A gear shaft in a robot joint runs in a ball bearing and a roller bearing. Something must keep their inner rings apart while one end screw clamps the whole stack.

Requirements:
- Shaft: 25 mm diameter, plain between the bearings.
- Gap between the inner rings: 41 mm.
- Ball bearing: 6205. The roller bearing's inner ring is 31.5 mm outside and has no lips.
- The housing round this place is a rough cast bore of 46 mm, and stands still.
- Clamping force from an M10 screw: up to 25 kN.
- Speed up to 3,200 rpm, in gear oil.
- 600 a year.

A plain sleeve does this, turned from C45. What matters is two square, parallel ends, because any error there tilts the inner rings. The length of 41 mm may be 0.2 mm out: that only shifts the roller bearing's inner ring along, and it has no lips to catch the rollers.

The outside is 33 mm. That covers the whole face of the roller bearing's inner ring and stays on the ball bearing's inner ring. It also leaves 6.5 mm to the rough housing all round. The section is 357 mm², so 25 kN gives 70 MPa, and the sleeve hardly shortens.

The bore is 25.2 mm. It slides over the ground shaft by hand, and at 0.1 mm a side it can't sit far off centre. Edges have 0.5 mm chamfers so that no burr gets between the faces.

The part in CadQuery (millimetres):

```python
"""Bearing spacer."""

import cadquery as cq

HOUSING_Z = (54, 73, 112)
JOURNAL_D = 25
SHAFT_BEARING = (52, 15)
ROLLER_W = 18
CIRCLIP_SEAT = 7

WHEEL_FOOT = HOUSING_Z[1] - CIRCLIP_SEAT
BEARING_Z = (-8, WHEEL_FOOT - ROLLER_W)
SPACER_L = BEARING_Z[1] - BEARING_Z[0] - SHAFT_BEARING[1]

spacer = (
    cq.Workplane("XY")
    .circle(33 / 2)
    .circle((JOURNAL_D + 0.2) / 2)
    .extrude(SPACER_L)
    .faces("|Z")
    .edges()
    .chamfer(0.5)
)

result = spacer
```
